A live contact joins a fitter's wire to a plug's 6 mm pin at 230 V and 32 A. We need 100,000 a year.

Measure from the floor on which its wire end stands. Up to 20 mm it sits in a 12.2 mm pocket with a flat 5.4 mm off the axis, which must stop it turning. From 20.4 mm on it runs in an insulating tube with a bore of 10.7 mm, narrowing to 10. The tube's end is to stop the contact when 150 N of unplugging pulls it forward. The mouth belongs at 54.2 mm, so that earth connects first. The pin's tip comes no nearer to the floor than 28 mm.

The wire, 2.5 to 10 mm², enters from the floor and is stripped 15 mm. Two M4 × 8 set screws clamp it from the side, a quarter turn round from the pocket's flat. A separate spring ring, 3 mm wide and 7.8 mm inside, clasps the contact near its mouth.

One piece of C360 brass carries the current with no joint. It cuts freely, which matters at this number, and is turned from 12 mm bar, so the terminal keeps the bar's diameter.

The front is 8.4 mm across. Its shoulder at 20 mm catches the tube's end. Two parallel slits, 0.8 mm wide, make four fingers 24 mm long in one clamping. The bore is 5.8 mm over the last 6 mm, so a 6 mm pin spreads the fingers, and 6.2 mm behind that. A groove 0.3 mm deep takes the spring ring. The section there is about 17 mm², so 32 A gives 1.9 A/mm².

The wire bore is 4.5 mm across and 16 deep. It lies 1.5 mm off centre, away from the screws, which gives them 5.25 mm of thread instead of 3.75. A flat 0.7 mm deep along the terminal fits the pocket.

The model, in OpenSCAD:

```openscad
// Live sleeve. Wire end at z = 0, screws on +X. The four fingers close to under the pin, and the bore is relieved behind them.

$fn = 96;
eps = 0.01;

EDGE = 0.3;
pin = 6;
mouth_z = -21;
grip_d = 5.8;
REAR_WALL = 2.1;
REAR_Z = -77.3;
TAIL_Z = REAR_Z + REAR_WALL;
PIN_ROOM_Z = -48;
TERMINAL_D = 12;
TERMINAL_L = 20;
TERMINAL_FLAT = 0.7;
WIRE_D = 4.5;  // IEC 60309-1 pillar terminal for 2.5 to 10 mm2
WIRE_DEPTH = 16;
WIRE_X = -1.5;
CLAMPS = [4.3, 12.7];
CLAMP_D = 4;
FINGER_WALL = 1.2;
GRIP_L = 6;
RELIEF = 0.1;
RELIEF_RUN = 2;
LEAD_IN = 0.6;
SLIT_W = 0.8;
SLIT_Z = -45;
SLIT_SPREAD = 0.7;  // the slits lie SLIT_SPREAD pin diameters apart
BORE_STOCK = 0.1;
BORE_SHORT = 0.5;
DRILL_POINT = 140;
JIG_POINT = 118;
GROOVE_AT = 4;
GROOVE_W = 3.2;
GROOVE_DEPTH = 0.3;

function drill_tip(d, point = DRILL_POINT) = d / 2 / tan(point / 2);

top = mouth_z - TAIL_Z;
r = pin / 2;
grip_r = grip_d / 2;
bottom = PIN_ROOM_Z - TAIL_Z;
bar_r = TERMINAL_D / 2;
out = r + FINGER_WALL;
drill_r = grip_r - BORE_STOCK;

module turned_body() {
    rotate_extrude()
        difference() {
            polygon([
                [0, 0], [bar_r, 0], [bar_r, TERMINAL_L], [out, TERMINAL_L],
                [out, top - EDGE], [out - EDGE, top],
                [grip_r + LEAD_IN, top], [grip_r, top - LEAD_IN], [grip_r, top - GRIP_L],
                [r + RELIEF, top - GRIP_L - RELIEF_RUN], [r + RELIEF, bottom + BORE_SHORT],
                [drill_r, bottom + BORE_SHORT], [drill_r, bottom],
                [0, bottom - drill_tip(2 * drill_r)]
            ]);
            translate([out, top - GROOVE_AT])
                square([2 * GROOVE_DEPTH, GROOVE_W], center = true);
        }
}

module slits() {
    length = mouth_z - SLIT_Z;
    for (side = [-1, 1])
        translate([-bar_r, side * SLIT_SPREAD * pin / 2 - SLIT_W / 2, top - length])
            cube([2 * bar_r, SLIT_W, length + eps]);
}

module terminal_flat() {
    translate([-bar_r, bar_r - TERMINAL_FLAT, -eps])
        cube([2 * bar_r, 2 * TERMINAL_FLAT, TERMINAL_L + 2 * eps]);
}

module wire_bore() {
    rotate_extrude()
        polygon([
            [0, -eps], [WIRE_D / 2 + LEAD_IN, -eps], [WIRE_D / 2 + LEAD_IN, 0],
            [WIRE_D / 2, LEAD_IN], [WIRE_D / 2, WIRE_DEPTH],
            [0, WIRE_DEPTH + drill_tip(WIRE_D, JIG_POINT)]
        ]);
}

module sleeve() {
    difference() {
        turned_body();
        slits();
        terminal_flat();
        // The wire bore lies off centre, which leaves the screws a longer thread
        translate([WIRE_X, 0, 0])
            wire_bore();
        for (z = CLAMPS)
            translate([WIRE_X, 0, z])
                rotate([0, 90, 0])
                    cylinder(h = 2 * bar_r, d = CLAMP_D);
    }
}

sleeve();
```
